- Fixed core of a small brushless motor: it holds two bearings and the stator, and bolts to a quadcopter's arm. 20,000 a year.
- Datum: motor axis, z = 0 on the arm's face, z up.
- Arm: four M2 screws on a 9 mm circle, reaching up to z = 2.
- Bearings 2 x 5 x 2.5 mm, outer ring open to 3.9 mm: one from z = 0 to 2.5, one from 5.5 to 8.
- Stator: 6.4 mm bore with a flat 2.95 mm from the axis, glued on from z = 3.7 to 7.55. Its coils hang down to z = 2.65.
- The rotor's rim turns above, 18 mm across, lower edge at z = 3.2.
- Three 1.2 mm leads leave midway between two screws, centred at z = 2.1.
- Loads: 4 N upward through the lower bearing; 30 mN m of torque from the stator.

Everything here is concentric, so I turn it from 7075-T6 bar and mill only the flange and the flat. The bearing seats are 4.99 mm, a 0.01 mm press. Between them a 4.2 mm bore leaves a step that touches only the outer rings, and the lower bearing pushes the 4 N of lift against it.

Outside, a 7 mm shoulder sets the stator's height at z = 3.7. Above it the tube is 6.36 mm, which leaves 0.02 mm all round for glue. A matching flat clocks the stator and helps the glue to carry the torque.

The flange is 2 mm thick, the full reach of the screws, and it is cut to a cross with 4 mm legs. Each leg has 1 mm of metal beside its thread. The gaps between the legs let the leads out under the rotor's rim; a full disc would be in their way.

The part in CadQuery (millimetres):

```python
"""Motor base."""

import cadquery as cq

M2 = 2
MOTOR_PCD = 9
FLANGE_D, FLANGE_T, LEG_W, LEG_FILLET = 12.8, 2, 4, 1.6
SHOULDER_D, STATOR_Z, TUBE_OD, TUBE_TOP, STEP_D = 7, 3.7, 6.36, 8, 4.2
BEARING_OD = 5
BEARING_W = 2.5
BEARING_PRESS = 0.01
BEARING_SEAT = BEARING_OD - BEARING_PRESS
LEAD_IN = 0.15
STATOR_BORE = 6.4
STATOR_FLAT = 2.95  # from the axis: it lines the sheets up on the stacking mandrel and clocks the stator on the base
TUBE_FLAT = STATOR_FLAT - (STATOR_BORE - TUBE_OD) / 2


def turned(profile):
    """The half section through (radius, z), ready to revolve."""
    return cq.Workplane("XZ").polyline(profile).close()


def cross():
    """The motor base's four legs."""
    legs = cq.Workplane("XY").rect(FLANGE_D + 2, LEG_W).extrude(FLANGE_T)
    legs = legs.union(cq.Workplane("XY").rect(LEG_W, FLANGE_D + 2).extrude(FLANGE_T))
    inner = cq.selectors.BoxSelector((-LEG_W, -LEG_W, 0), (LEG_W, LEG_W, FLANGE_T))
    return legs.edges("|Z").edges(inner).fillet(LEG_FILLET)


bore, step, c = BEARING_SEAT / 2, STEP_D / 2, LEAD_IN
base = turned([(bore + c, 0), (FLANGE_D / 2, 0), (FLANGE_D / 2, FLANGE_T), (SHOULDER_D / 2, FLANGE_T), (SHOULDER_D / 2, STATOR_Z),
               (TUBE_OD / 2, STATOR_Z), (TUBE_OD / 2, TUBE_TOP - c), (TUBE_OD / 2 - c, TUBE_TOP), (bore + c, TUBE_TOP), (bore, TUBE_TOP - c),
               (bore, TUBE_TOP - BEARING_W), (step, TUBE_TOP - BEARING_W), (step, BEARING_W), (bore, BEARING_W), (bore, c)]
              ).revolve(360, (0, 0, 0), (0, 1, 0))
base = base.cut(cq.Workplane("XY").circle(FLANGE_D).extrude(FLANGE_T).cut(cross()))
base = base.cut(cq.Workplane("XY").polarArray(MOTOR_PCD / 2, 0, 360, 4).circle(M2 / 2).extrude(FLANGE_T))
base = base.cut(
    cq.Workplane("XY", origin=(TUBE_FLAT, 0, STATOR_Z)).box(TUBE_OD, TUBE_OD, TUBE_TOP, centered=(False, True, False))
)

result = base
```
